Cables and valves for four drilling heads ride above a cross-slide that accelerates at 6 m/s². One part carries them.

Datum: the slide's top rear edge, midway between the heads; x right, y back, z up, mm. Heads: x ±282.5, ±847.5.
- Slide top: M5 at y -17; five at 22 pitch about x 0 and ±565, one at ±940.
- Rib at each head: M5 in its front edge (y 0) at z 75, 225, 375; in its top (z 409) at y 75, 320.
- Cable carriers, below z 409: M5 at x ±1,060, y 188, 228; 50 N each.
- Valve plates, 138 x 248, removed forwards: centre 145 right of each head, z 205; six M3, at ±62 from that centre, z 95, 205, 315.
- Grommets: 18 mm at z 377.5, at -125, 56, 88, 120 from each head; 44 mm at x ±130, y 135.
- Manifold: M5 at x ±40, y 155.
- Tube holders at each head: two M3, 28 apart, about (76, y 15) on top and (-125, z 235) in front.
- 60 a year.

Everything here moves with the slide, so weight matters. I use 3 mm 5052-H32, which bends well: about 13 kg, where steel of the same thickness would weigh 37 kg. It is laser cut, bent and powder coated.

One sheet, 2,154 mm long, makes the whole section. A 24 mm foot lies on the slide, a web rises with its back against the ribs, and the top runs 340 mm rearwards on the ribs and carrier ends. A 25 mm hem stiffens its rear edge.

The foot has 17 holes in a long row, whose errors add up over the length, so they are 5.8 mm for M5. The other M5 holes are 5.5 mm.

Each valve plate covers a 110 x 220 mm window and laps it by 14 mm all round. Its six M3 threads are in the web, so valves come out forwards as a unit. Below z 352 the web stops at x -990 and 1,065.

The part in CadQuery (millimetres):

```python
"""Shelf. The slide's top rear edge, the brief's datum, lies here at y 115, z 1325; x is the same."""

import cadquery as cq

CLEAR = {3: 3.4, 4: 4.5, 5: 5.5, 6: 6.6, 8: 9, 10: 11, 12: 13.5, 16: 17.5, 20: 22}
CLEAR_COARSE = {5: 5.8, 6: 7}  # for long rows of holes in sheet
OPENING = 1220
BRACKET_T = 3
HEM = 25
BEAM_FRONT = 170
BEAM_TOP = 1530
G35_TOP = 55
HEAD_PITCH, HEADS = 565, 4
HEAD_XS = [HEAD_PITCH * (k - (HEADS - 1) / 2) for k in range(HEADS)]
SLIDE_LEFT = -990
SLIDE_TOP = 1325
SLIDE_T = 25
SLIDE_BACK = BEAM_FRONT - G35_TOP
SLIDE_FACE = SLIDE_BACK - SLIDE_T
X_CHAIN_HEIGHT, X_CHAIN_RADIUS = 45, 75
CHAIN_Y = 323
CHAIN_END = 1045
CHAIN_END_T = 9
CHAIN_LOW = BEAM_TOP + X_CHAIN_HEIGHT / 2
CHAIN_HIGH = CHAIN_LOW + 2 * X_CHAIN_RADIUS
SHELF_Z, SHELF_REAR, SHELF_RIGHT = BEAM_TOP + 2 * X_CHAIN_RADIUS + X_CHAIN_HEIGHT + CHAIN_END_T + BRACKET_T, 455, 1065
GRIPPER_X = 145
Z_SCALE_X = -125
HATCH_Z, HATCH_W, HATCH_H, HATCH_LAP = 1530, 110, 220, 14  # valves come out forward on their plate


def grid(xs, ys):
    """Every point with one of the xs and ys; a single number stands for itself."""
    xs, ys = ([v] if isinstance(v, (int, float)) else v for v in (xs, ys))
    return [(x, y) for x in xs for y in ys]


def about(middle, half):
    return (middle - half, middle + half)


def row(middle, pitch, count):
    return [middle + pitch * (k - (count - 1) / 2) for k in range(count)]


def per_head(points):
    """The points, given from a head's middle, repeated at every head."""
    return [(head + x, y) for head in HEAD_XS for x, y in points]


# Holes in the flange and the top are given by x and y, those in the web by x and z.
SHELF_HOLES = grid([x for middle in row(0, HEAD_PITCH, HEADS - 1) for x in row(middle, 22, 5)] + [*about(0, 940)], SLIDE_FACE + 8)
RIB_WEB_HOLES = grid(0, (1400, 1550, 1700))
RIB_TOP_HOLES = grid(0, (190, SHELF_REAR - 20))
SHELF_WAYS = grid((Z_SCALE_X, 56, 88, 120), CHAIN_HIGH)
COOLANT_WAYS = grid(about(0, 130), 250)
SHELF_CHAIN_HOLES = grid(about(0, CHAIN_END + 15), about(CHAIN_Y, 20))
HATCH_HOLES = grid(about(GRIPPER_X, (HATCH_W + HATCH_LAP) / 2), row(HATCH_Z, HATCH_H / 2, 3))
CLIP_TOP_HOLES = grid(about(76, 14), 130)
CLIP_WEB_HOLES = grid(about(Z_SCALE_X, 14), 1560)
MANIFOLD_HOLES = grid(about(0, 40), 250 + 20)
NARROW_WAY = 18
WIDE_WAY = 44

face = SLIDE_BACK - BRACKET_T
flange = cq.Workplane("XY", origin=(0, 0, SLIDE_TOP))
top = cq.Workplane("XY", origin=(0, 0, SHELF_Z))
web = cq.Workplane("XZ", origin=(0, face, 0))

# The folded sheet: hem, top, web and flange, as (y, z)
outer = [(SHELF_REAR, SHELF_Z), (face, SHELF_Z), (SLIDE_BACK, SLIDE_TOP)]
inner = [(SHELF_REAR - BRACKET_T, SHELF_Z - BRACKET_T), (SLIDE_BACK, SHELF_Z - BRACKET_T), (face, SLIDE_TOP + BRACKET_T)]
section = [
    (SHELF_REAR, SHELF_Z - HEM),
    outer[0],
    outer[1],
    inner[2],
    (SLIDE_FACE + 1, SLIDE_TOP + BRACKET_T),
    (SLIDE_FACE + 1, SLIDE_TOP),
    outer[2],
    inner[1],
    inner[0],
    (SHELF_REAR - BRACKET_T, SHELF_Z - HEM),
]


def along(corners):
    """Picks the edges that run through these corners of the section."""
    return lambda e: any(abs(e.Center().y - y) < 0.1 and abs(e.Center().z - z) < 0.1 for y, z in corners)


shelf = (
    cq.Workplane("YZ")
    .polyline(section)
    .close()
    .extrude(CHAIN_END + 32, both=True)
    .edges("|X")
    .filter(along(inner))
    .fillet(BRACKET_T)
    .edges("|X")
    .filter(along(outer))
    .fillet(2 * BRACKET_T)
)

for start, end in ((-OPENING, SLIDE_LEFT), (SHELF_RIGHT, OPENING)):
    shelf = shelf.cut(
        cq.Workplane("XY")
        .box(end - start, SLIDE_T, SHELF_Z - 60 - SLIDE_TOP, centered=False)
        .translate((start, SLIDE_FACE, SLIDE_TOP))
    )

hatches = (
    web.pushPoints(per_head([(GRIPPER_X, HATCH_Z)]))
    .rect(HATCH_W, HATCH_H)
    .extrude(-BRACKET_T)
    .edges("|Y")
    .fillet(5)
)
shelf = shelf.cut(hatches)

shelf = shelf.cut(flange.pushPoints(SHELF_HOLES).circle(CLEAR_COARSE[5] / 2).extrude(BRACKET_T))

for points, d in (
    (per_head(RIB_WEB_HOLES), CLEAR[5]),
    (per_head(HATCH_HOLES), 3),
    (per_head(CLIP_WEB_HOLES), 3),
    (per_head(SHELF_WAYS), NARROW_WAY),
):
    shelf = shelf.cut(web.pushPoints(points).circle(d / 2).extrude(-BRACKET_T))

for points, d in (
    (per_head(RIB_TOP_HOLES), CLEAR[5]),
    (per_head(CLIP_TOP_HOLES), 3),
    (COOLANT_WAYS, WIDE_WAY),
    (SHELF_CHAIN_HOLES, CLEAR[5]),
    (MANIFOLD_HOLES, CLEAR[5]),
):
    shelf = shelf.cut(top.pushPoints(points).circle(d / 2).extrude(-BRACKET_T))

result = shelf
```
